Air leaves a robot vacuum's blower through a short channel on its way to the rear vents. Put something in that channel that softens the noise and catches stray dust without choking the fan, which makes 2,100 Pa at most.

All sizes are from the outlet's end and the channel's floor. The outlet's opening is 22 wide and 21 high, and begins 4 above the floor. The walls round it are about 2 thick, and leave about 2 free at the channel's sides and floor. The channel is 30 wide at the floor and about 0.6 wider at the top, because its plastic walls lean. The walls are 27 high and run on for 19 past the outlet. Above them the space is open, so air must not find an easy way over the top.

The air is warm and dry. The part stays in for the robot's life. One per robot, 300,000 a year.

Softening noise while letting air through is a job for open foam, and a plain block can be cut from sheet on a steel-rule die.

The block is 30 wide and 27 high. It fills the channel at the floor and ends level with the walls. But its top lies only 2 above the outlet's opening, so from a bare block air can escape upward through 2 of foam instead of 10, and it can turn back round the outlet's rim just as easily. An adhesive polyester film, 0.05 thick, therefore covers its top, and its front except for a window of 22 by 21 at the opening. The film is one piece of 30 by 37, folded over the block's upper front edge. At the top the leaning walls leave about 0.3 at each side, a small leak that I accept. Adhesive holds the block to the chassis, with its front against the outlet's rim, because a gap there would let air past the film.

Its rear face measures 810 mm² against the outlet's 460, so the air can spread inside the foam and slow down. It is 10 thick, about half of the 19 available, and the rest of the channel stays free behind it. The pressure lost in the foam depends on its pore size and is to be tested with the blower.

CAD program (OpenSCAD, mm):

```openscad
// Exhaust foam. x runs across the channel and y up, both from the block's middle, so the channel's floor is at y = -13.5.
// z = 0 is the face at the outlet's end, and z runs with the air.

$fn = 96;

// A film of 0.05, not drawn, covers the top, and the front except for a window from x = -11 to 11 and y = -9.5 to 11.5
EXHAUST_FOAM = [30, 27, 10];
CORNER_R = 1;

module rect(w, h, r) {
    offset(r) square([w - 2 * r, h - 2 * r], center = true);
}

module foam_block(size) {
    linear_extrude(size.z) rect(size.x, size.y, CORNER_R);
}

foam_block(EXHAUST_FOAM);
```
